- Job: closes the magnetic circuit over a hard drive's voice coil and carries its magnets.
- Datum: pivot axis, the magnets' centre line as 0° (angles run anticlockwise, seen from the magnets' side), and the face that the magnets lie on.
- Main magnet: two poles side by side, radii 16 to 26.5, ±41°, with 0.7 T in the gap.
- Latch magnet: 4 mm across, at radius 29.7 and −6.5°.
- Two posts at radius 20 and ±58°, with 4.0 mm spigots 1.5 high; through each runs an M2.5 screw, whose 5.5 mm head clamps the yoke.
- One M2.5 screw into a fixed boss, level with the datum face, at radius 36 and −18°.
- Inside radius 11.5 the actuator turns.
- Above: the drive's cover, 4.8 from the datum face; screw heads take 1.3 of that.
- The maker can't pierce holes narrower than the sheet is thick.
- 3,000,000 a year, in clean helium.

The flux of one pole, 0.7 T x 160 mm², crosses the yoke's middle to reach the other pole. The cover and screw heads leave 3.5 mm, so I take 3.0 mm soft steel, DC01. A band from radius 13 to 27 covers the magnet but would need 2.7 T there, which steel can't carry. A lobe of radius 9.3 widens the middle to 18.2 mm and brings it to 2.05 T, about saturation. The lobe also backs the whole latch magnet.

The band's round ends surround the post holes, pierced 4.1 wide for the 4.0 spigots. An ear 10 mm wide reaches out to the third screw, whose hole is 3.0: as wide as the sheet is thick, so it can still be pierced.

The yoke is pierced and blanked flat, tumbled, and nickel-plated, since bare steel would rust and shed particles near the disks.

The model, in FreeCAD:

```python
"""Cover yoke, drawn upside down: the magnets lie on its top face, at z = 3, and the drive's cover is below z = 0."""

from math import asin, cos, degrees, hypot, radians, sin

import FreeCAD as App
import Part
from FreeCAD import Vector


def polar(radius, angle, centre=Vector(0, 0, 0)):
    return centre + Vector(radius * cos(radians(angle)), radius * sin(radians(angle)), 0)


SIDES = (-1, 1)
SWING = 35
COIL_ANGLE = 20
COIL_W = 3.2
HOLDER_RIM = 1.4
YOKE_T = 3
YOKE_W = 14
YOKE_HOLE = 3
POST_R = 20
STOP_D = 8
SPIGOT_D = 4
POST_ANGLE = SWING / 2 + COIL_ANGLE + degrees(asin((COIL_W / 2 + HOLDER_RIM + STOP_D / 2) / POST_R))
EAR = (36, -18)
EAR_R = 5
LOBE_AT = 22.4
LOBE_R = 9.3
KEEPER_ANGLE = -25
LATCH_LEAD = 1
LATCH_ANGLE = SWING / 2 + KEEPER_ANGLE + LATCH_LEAD
UP = Vector(0, 0, 1)


def yoke_blank():
    """An arc with a lobe, which carries the flux from pole to pole, and the latch magnet; an ear takes the yoke's own screw."""
    inner, outer = POST_R - YOKE_W / 2, POST_R + YOKE_W / 2
    low, high = [polar(POST_R, side * POST_ANGLE) for side in SIDES]
    outer_low, outer_high = [polar(outer, side * POST_ANGLE) for side in SIDES]
    inner_low, inner_high = [polar(inner, side * POST_ANGLE) for side in SIDES]
    outline = Part.Wire([
        Part.Arc(outer_low, Vector(outer, 0, 0), outer_high).toShape(),
        Part.Arc(outer_high, polar(YOKE_W / 2, POST_ANGLE + 90, high), inner_high).toShape(),
        Part.Arc(inner_high, Vector(inner, 0, 0), inner_low).toShape(),
        Part.Arc(inner_low, polar(YOKE_W / 2, -POST_ANGLE - 90, low), outer_low).toShape(),
    ])
    arc = Part.Face(outline).extrude(UP * YOKE_T)

    # The lobe's seam faces inwards, where the arc swallows it
    lobe = Part.makeCylinder(LOBE_R, YOKE_T)
    lobe.Placement = App.Placement(polar(LOBE_AT, LATCH_ANGLE), App.Rotation(UP, 180))

    # The ear's square root ends inside the arc
    a = Vector(EAR[0] - 12, -EAR_R, 0)
    b = Vector(EAR[0], -EAR_R, 0)
    c = Vector(EAR[0], EAR_R, 0)
    d = Vector(EAR[0] - 12, EAR_R, 0)
    outline = Part.Wire([
        Part.LineSegment(a, b).toShape(),
        Part.Arc(b, Vector(EAR[0] + EAR_R, 0, 0), c).toShape(),
        Part.LineSegment(c, d).toShape(),
        Part.LineSegment(d, a).toShape(),
    ])
    ear = Part.Face(outline).extrude(UP * YOKE_T)
    ear.rotate(Vector(0, 0, 0), UP, EAR[1])

    blank = arc.fuse(lobe).fuse(ear).removeSplitter()
    corners = []
    for edge in blank.Edges:
        centre = edge.CenterOfMass
        upright = abs(centre.z - YOKE_T / 2) < 1e-4
        if upright and centre.x > POST_R and hypot(centre.x, centre.y) < EAR[0] - 1:
            corners.append(edge)
    return blank.makeFillet(3, corners)


holes = [
    Part.makeCylinder((SPIGOT_D + 0.1) / 2, YOKE_T + 2, polar(POST_R, side * POST_ANGLE) - UP)
    for side in SIDES
]
holes.append(Part.makeCylinder(YOKE_HOLE / 2, YOKE_T + 2, polar(*EAR) - UP))

result = yoke_blank().cut(holes)
Part.show(result)
```
